Three jaws slide radially in an 80 mm round gripper body, and this part keeps them from lifting. Measure from the body's flat top face and its axis, with angles from jaw 1.

The jaws lie at 0°, 120° and 240°, 20.93 mm wide in 21 mm channels, their tops 0.06 mm below the face. Fingers stand on them with feet 12 mm wide, reaching in to 17.6 mm from the axis. One open jaw may be pulled upward with 700 N at 46.2 mm from the axis; its inner end then bears on the channel floor at 18.7 mm.

The body offers six M6 threads on a 62 mm circle, 31° to each side of every jaw. Mounting bolts drop through 10.5 mm wide notches, centred on a 71 mm circle from 60°. Three 5.5 mm pins pass freely on a 49 mm circle from 60°; their 7.78 mm collars must stop underneath. Coolant mist; 600 a year.

The jaw pries at the rim, which beside the slot lies 39.1 mm out: 700 x (46.2 − 18.7) / (39.1 − 18.7) = 940 N, shared by the two edges over it. I make the part as one plate, 5.5 mm thick. The nearest screw is 15.3 mm from the load, and through its countersink the plate bends at about 167 MPa.

The jaws rub on it, so it is 16MnCr5, milled from plate, case-hardened, ground flat on both faces and nickel-plated against the mist.

The slots are 13.5 mm wide and begin 16 mm from the axis. They clear the finger feet and still leave about 3.7 mm of each jaw edge covered. The body guides the jaws sideways, so countersunk M6 screws locate the plate well enough without dowels. The pin holes are 6.6 mm: the pins have 0.55 mm of room all round, and a 0.59 mm ledge catches the collars. Rim corners are rounded by 0.6 mm.

CAD program (CadQuery, mm):

```python
"""Top plate."""

import math
import cadquery as cq

JAWS = 3
BODY_D = 80
SEAM_CHAMFER = 0.2
EDGE_CHAMFER = 0.3
NOTCH_W, NOTCH_TURN = 10.5, 180 / JAWS
MOUNT_PCD = 71
CLEARANCE = {3: 3.4, 6: 6.6}
PLATE_T, PLATE_CHAMFER, PLATE_CORNER = 5.5, 0.5, 0.6  # corner: where slots and notches meet the rim
SLOT_W, SLOT_END, SLOT_CORNER = 13.5, 16, 3  # over each jaw; its end is measured from the axis
PLATE_SCREW, PLATE_SCREW_PCD, PLATE_SCREW_ANGLE, PLATE_SINK = 6, 62, 31, 14.2  # angle: to each side of a jaw
FLARE_D, FLARE_ANGLE = 16, 120  # the countersinks' flatter mouths
PIN_HOLE = 6.6
PIN_PCD = 49


def polar(radius, angle):
    return radius * math.cos(math.radians(angle)), radius * math.sin(math.radians(angle))


def circle_of(pcd, count, start=0):
    return [polar(pcd / 2, start + k * 360 / count) for k in range(count)]


JAW_ANGLES = [k * 360 / JAWS for k in range(JAWS)]
PLATE_SCREWS_AT = [polar(PLATE_SCREW_PCD / 2, a + side * PLATE_SCREW_ANGLE) for a in JAW_ANGLES for side in (-1, 1)]
PINS_AT = circle_of(PIN_PCD, JAWS, NOTCH_TURN)


def rim_chamfers(r, height, lower, upper):
    """Two rings that take the lower and the upper edge off a round piece."""
    return (
        cq.Workplane("XZ")
        .polyline([(r - lower - 1, -1), (r + 1, -1), (r + 1, lower + 1)]).close()
        .polyline([(r + 1, height - upper - 1), (r + 1, height + 1), (r - upper - 1, height + 1)]).close()
        .revolve(360, (0, 0, 0), (0, 1, 0))
    )


# A slot over each jaw, and the bolt notches
slots = (
    cq.Workplane("XY")
    .polarArray(SLOT_END + BODY_D / 4, 0, 360, JAWS)
    .rect(BODY_D / 2, SLOT_W)
    .extrude(PLATE_T)
    .edges("|Z").fillet(SLOT_CORNER)
)
notches = (
    cq.Workplane("XY")
    .polarArray(MOUNT_PCD / 2 + NOTCH_W / 2, NOTCH_TURN, 360, JAWS)
    .slot2D(2 * NOTCH_W, NOTCH_W)
    .extrude(PLATE_T)
)
plate = (
    cq.Workplane("XY")
    .circle(BODY_D / 2)
    .extrude(PLATE_T)
    .cut(slots)
    .cut(notches)
    .edges("|Z")
    .filter(lambda e: math.hypot(e.Center().x, e.Center().y) > BODY_D / 2 - 0.01)
    .fillet(PLATE_CORNER)
    .faces(">Z").edges().chamfer(SEAM_CHAMFER)
    .cut(rim_chamfers(BODY_D / 2, PLATE_T, SEAM_CHAMFER, PLATE_CHAMFER))
)
plate = (
    plate.faces(">Z").workplane(origin=(0, 0, PLATE_T))
    .pushPoints(PLATE_SCREWS_AT)
    .cskHole(CLEARANCE[PLATE_SCREW], PLATE_SINK, 90)
    .pushPoints(PLATE_SCREWS_AT)
    .cskHole(CLEARANCE[PLATE_SCREW], FLARE_D, FLARE_ANGLE)
    .pushPoints(PINS_AT)
    .cskHole(PIN_HOLE, PIN_HOLE + 2 * EDGE_CHAMFER, 90)
)

result = plate
```
